Six push buttons on a robot's connector panel each release one joint's brake, and an arm can drop if one is knocked. We need a guard that lets a fingertip in and keeps elbows, tools and plugs out. The buttons stand in a row at 26 mm pitch, their tips 11 mm above the panel; each has a nut 13 mm across flats and 4 mm thick. Measured from the first button's centre, a connector flange lies 22 mm below the row, screw heads start 21 mm above it, and another flange begins 168 mm along. The panel is 4 mm steel and can be drilled or tapped where you like. The place is indoors, with weld spatter; 800 guards a year.

The guard only has to stand higher than the buttons, so a thick flat bar with holes does it without bends or welds. I cut it from 15 mm 6061-T6 plate, which leaves the 11 mm tips 4 mm below its face. The six holes are 18 mm: a fingertip enters, and the nut, 15 mm across its corners, clears by 1.5 mm all round. At 26 mm pitch, 8 mm of metal stays between holes.

Two M4 screws hold it, 19 mm beyond the end buttons, through 4.5 mm holes into the panel. The outline is a bar 196 by 28 mm with round ends. It keeps 8 mm from the flange below, 7 mm from the screw heads above and at least 5 mm from the flange at its end. The profile is laser-cut, the holes are drilled in a jig, and tumbling takes off the edges that fingers meet.

The part in build123d (millimetres):

```python
"""Button guard. The brake buttons lie 4 below its face, where only a fingertip reaches them.

The origin is the panel's: the first button's centre lies at (-205, 124). The outer face is z = 0, and z = 15 lies on the panel.
"""

import math
from collections import namedtuple
from build123d import *

CENTRE = (0, 0)
LEAD_IN = 0.5
EDGE_BREAK = 1  # a chamfer for plate edges; this part has none
RING_LEAD = (2, 30)
PITCH = {3: 0.5, 4: 0.7, 5: 0.8, 6: 1, 8: 1.25, 10: 1.5, 12: 1.75, 16: 2, 20: 2.5, 24: 3}
TAP_DRILL = {3: 2.5, 4: 3.3, 5: 4.2, 6: 5, 8: 6.8, 10: 8.5, 12: 10.2, 16: 14, 20: 17.5, 24: 21}
CLEAR = {3: 3.4, 4: 4.5, 5: 5.5, 6: 6.6, 8: 9, 10: 11, 12: 13.5, 16: 17.5, 20: 22, 24: 25}
AXES = {"X": ((1, 0, 0), (0, 1, 0), (0, 0, 1)), "Y": ((0, 1, 0), (1, 0, 0), (0, 0, 1)), "Z": ((0, 0, 1), (1, 0, 0), (0, 1, 0))}
Holes = namedtuple("Holes", "way level points d depth kind", defaults=["drill"])  # kind: drill, tap or ream


def polar(radius, angle, centre=(0, 0)):
    return centre[0] + radius * math.cos(math.radians(angle)), centre[1] + radius * math.sin(math.radians(angle))


def mouth_of(seat):
    """Length and angle of a bore's lead-in."""
    return RING_LEAD if seat.sealed else (LEAD_IN, 45)


def inset(circles, by):
    return [(u, v, r - by) for u, v, r in circles]


BUTTONS = [(-205 + 26 * k, 124) for k in range(6)]
BUTTON_GUARD_T, BUTTON_GUARD_SCREWS = 15, [(BUTTONS[k][0] + side * 19, BUTTONS[k][1]) for k, side in ((0, -1), (-1, 1))]


def through(thickness, points, d, kind="tap"):
    return Holes("+Z", thickness, points, d, thickness + 4, kind)


BUTTON_GUARD_HOLES = [through(BUTTON_GUARD_T, BUTTONS, 18, "drill"), through(BUTTON_GUARD_T, BUTTON_GUARD_SCREWS, CLEAR[4], "drill")]


def spot(way, level=0, at=CENTRE, turn=0):
    """The plane at a point of a face; its x lies at the angle turn."""
    w, u, v = map(Vector, AXES[way[1]])
    c, s = polar(1, turn)
    return Plane(w * level + u * at[0] + v * at[1], x_dir=u * c + v * s, z_dir=w if way[0] == "+" else -w)


def across(axis, level=0):
    """The sketch plane square to an axis."""
    return spot("-Y" if axis == "Y" else "+" + axis, level)


def hull(circles):
    """The face that a band round the circles encloses."""
    with BuildSketch() as sketch:
        if len(circles) == 1:
            with Locations(circles[0][:2]):
                Circle(circles[0][2])
        else:
            pairs = list(zip(circles, circles[1:] + circles[:1]))
            normals = [math.degrees(math.atan2(b[1] - a[1], b[0] - a[0]) - math.acos((a[2] - b[2]) / math.dist(a[:2], b[:2]))) for a, b in pairs]
            with BuildLine():
                for (a, b), here, onward in zip(pairs, normals, normals[1:] + normals[:1]):
                    Line(polar(a[2], here, a), polar(b[2], here, b))
                    CenterArc(b[:2], b[2], here, (onward - here) % 360)
            make_face()
    return sketch.face()


def figure(corners):
    """A face from corners (u, v), or (u, v, radius) where they are rounded."""
    area = sum(a[0] * b[1] - a[1] * b[0] for a, b in zip(corners, corners[1:] + corners[:1]))
    with BuildSketch() as sketch:
        Polygon(*[c[:2] for c in (corners if area > 0 else corners[::-1])], align=None)
        for u, v, r in (c for c in corners if len(c) == 3):
            fillet(sketch.vertices().sort_by_distance((u, v, 0))[0], r)
    return sketch.face()


def prism(outline, axis, low, high):
    """A face, or a hull of circles, extruded along an axis."""
    face = hull(outline) if isinstance(outline, list) else outline
    with BuildPart() as part:
        extrude(across(axis, low) * face, high - low, dir=AXES[axis][0])
    return part.part


def turned(profile, axis="Z", at=CENTRE):
    """A profile of (radius, level) revolved about an axis."""
    w, u, _ = map(Vector, AXES[axis])
    origin = spot("+" + axis, 0, at).origin
    with BuildPart() as part:
        revolve(Plane(origin, x_dir=u, z_dir=u.cross(w)) * figure(profile), Axis(origin, w))
    return part.part


def pilot(holes):
    """Diameter and full depth of the drill that opens these holes."""
    if holes.kind == "tap":
        return TAP_DRILL[holes.d], holes.depth + 2 * PITCH[holes.d]
    return (holes.d - 0.2, holes.depth + 0.5) if holes.kind == "ream" else (holes.d, holes.depth)


def drill(*patterns):
    """Takes patterns of holes out of the part being built."""
    cutters = []
    for holes in patterns:
        d, depth = pilot(holes)
        floor = {"tap": [(holes.d / 2, -holes.depth), (d / 2, -holes.depth)], "ream": [(holes.d / 2, -depth)], "drill": []}[holes.kind]
        cutter = turned([(0, 0), (holes.d / 2, 0), *floor, (d / 2, -depth), (0, -depth - 0.3 * d)])
        cutters += [spot(holes.way, holes.level, point).location * cutter for point in holes.points]
    add(cutters, mode=Mode.SUBTRACT)


def mill(*seats):
    """Takes milled faces and bores out of the part being built; a bore that fits has a lead-in."""
    for seat in seats:
        cutters, sign = [], 1 if seat.way[0] == "+" else -1
        for circles in seat.outlines:
            r, top = circles[0][2], seat.height
            if len(circles) == 1:
                inner = r - seat.band if seat.band else 0
                lead, angle = mouth_of(seat)
                mouth = [(r, top - lead), (r + lead * math.tan(math.radians(angle)), top)] if seat.fit else [(r, top)]
                cutters.append(spot(seat.way, seat.level, circles[0]).location * turned([(inner, 0), (r, 0), *mouth, (inner, top)]))
            else:
                face = hull(circles) - hull(inset(circles, seat.band)) if seat.band else hull(circles)
                cutters.append(prism(face, seat.way[1], *sorted((seat.level, seat.level + sign * top))))
        add(cutters, mode=Mode.SUBTRACT)


outlines = [[(*at, 14) for at in BUTTON_GUARD_SCREWS]]
thickness = BUTTON_GUARD_T
cut = ()
windows = ()
holes = BUTTON_GUARD_HOLES
seats = None
broken = ()

with BuildPart() as part:
    with BuildSketch():
        for outline in outlines:
            add(hull(outline) if isinstance(outline, list) else outline)
        for window in windows:
            add(hull(window), mode=Mode.SUBTRACT)
        for d, points in cut:
            with Locations(*points):
                Circle(d / 2, mode=Mode.SUBTRACT)
    extrude(amount=thickness)
    for level in broken:
        chamfer(part.edges().filter_by_position(Axis.Z, level - 0.1, level + 0.1), EDGE_BREAK)
    if seats:
        mill(*seats.values())
    if holes:
        drill(*holes)

result = part.part
```
